Five thin leads leave a small servo through the end of its plastic cap. They need a seal that keeps dust out and stops a tug on the cable from reaching the solder joints.

Heights are from the face of the circuit board to which the leads are soldered. The cap's end wall runs from 1.5 to 2.1 mm. Its window is a curved slot 1.3 mm wide with round ends, on a 3.1 mm radius, centred on the end leads. The leads are 0.6 mm over their jackets and stand at 50, 70, 90, 110 and 130° on that radius. At 30 and 150° on it, 0.4 mm pins stand 0.4 mm out of the board. The cap's inside is about 8.7 mm across there.

The cap is pushed over leads and seal before the leads get their plug, and is glued to the motor with epoxy. It must come off again for repair, when it is warmed and slid back along the leads. The seal should not stand out past the cap. The cable moves with the hand, indoors. We build 3,000 servos a year, with one seal in each.

Threading five leads through a loose grommet would leave five small leaks and no grip on the jackets. TPU moulded straight onto the leads bonds to jackets of PVC, so it both seals and holds. It does not bond to fluoropolymer or silicone, so the leads must be ordered with PVC jackets.

The seal has three steps, all following the leads' arc. A foot 1.3 mm wide stands on the board and leaves 0.35 mm of TPU beside each jacket. It clears the pins at its ends by 0.2 mm. A foot as wide as the collar would hit them, so the collar starts 0.4 mm above their tips. Above it a collar, 1.9 mm wide and 0.7 mm thick, lies against the inside of the cap's wall. It overlaps the window by 0.3 mm all round, so a pull on the leads goes into the cap and not into the solder.

The top fills the window and ends flush with the cap. It is 1.45 mm wide, 0.15 mm more than the slot, so it is squeezed tight. A 0.15 mm chamfer brings its end down to 1.15 mm, and the cap finds its way on. Since the seal is only pressed in the window, the cap can be pulled off again once warmth has softened its glue.

CAD program (FreeCAD, mm):

```python
"""Lead seal. Grommet, moulded on the leads: its foot stands on the control board, and its collar passes a pull to the cap."""

import FreeCAD as App
import Part
from FreeCAD import Vector
from math import cos, radians, sin

HEAD_BACK = 8.1
FLANGE_L = 2
RING_L = 7.3
MOTOR_L = 17
CAP_SPIGOT_L = 1.5
BOARD_SEAT_L = 0.7
CAP_L = 6.6
CAP_WALL = 0.6
WINDOW_W, GROMMET_SQUEEZE = 1.3, 0.15
GROMMET_FOOT_W, GROMMET_COLLAR_W, GROMMET_COLLAR_T = 1.3, 1.9, 0.7
BOARD_T = 0.8
BOARD_GAP = 2.1
PAD_R = 3.1
LEADS = {"TX_SWCLK": 50, "RX_SWDIO": 70, "VM": 90, "GND": 110, "RUN": 130}
LEAD_D = 0.6
RING_X = -HEAD_BACK - FLANGE_L
MOTOR_X = RING_X - RING_L
MOTOR_END_X = MOTOR_X - MOTOR_L
DRIVER_X = MOTOR_END_X - CAP_SPIGOT_L + BOARD_SEAT_L
CONTROL_X = DRIVER_X - BOARD_T - BOARD_GAP
CAP_END_X = MOTOR_END_X - CAP_L
HEADROOM = CONTROL_X - BOARD_T - CAP_END_X - CAP_WALL


def polar(r, angle, z=0):
    return Vector(r * cos(radians(angle)), r * sin(radians(angle)), z)


def pad_arc(first, last, width, z):
    """A band along the pad circle, with round ends."""
    middle = (first + last) / 2
    inner, outer = PAD_R - width / 2, PAD_R + width / 2
    first_tip = polar(PAD_R, first, z) + polar(width / 2, first - 90)
    last_tip = polar(PAD_R, last, z) + polar(width / 2, last + 90)
    arcs = [
        Part.Arc(polar(outer, first, z), polar(outer, middle, z), polar(outer, last, z)),
        Part.Arc(polar(outer, last, z), last_tip, polar(inner, last, z)),
        Part.Arc(polar(inner, last, z), polar(inner, middle, z), polar(inner, first, z)),
        Part.Arc(polar(inner, first, z), first_tip, polar(outer, first, z)),
    ]
    return Part.Face(Part.Wire([arc.toShape() for arc in arcs]))


def round_leads(width, z):
    return pad_arc(min(LEADS.values()), max(LEADS.values()), width, z)


foot = round_leads(GROMMET_FOOT_W, 0).extrude(Vector(0, 0, HEADROOM))
collar = round_leads(GROMMET_COLLAR_W, HEADROOM - GROMMET_COLLAR_T).extrude(Vector(0, 0, GROMMET_COLLAR_T))
neck = round_leads(WINDOW_W + GROMMET_SQUEEZE, HEADROOM).extrude(Vector(0, 0, CAP_WALL))
top_edges = [e for e in neck.Edges if e.BoundBox.ZMin > HEADROOM + CAP_WALL / 2]
neck = neck.makeChamfer(GROMMET_SQUEEZE, top_edges)
seal = foot.fuse(collar).fuse(neck).removeSplitter()

holes = [
    Part.makeCylinder(LEAD_D / 2, HEADROOM + CAP_WALL + 2, polar(PAD_R, angle, -1))
    for angle in LEADS.values()
]
seal = seal.cut(Part.makeCompound(holes))

result = seal
Part.show(result)
```
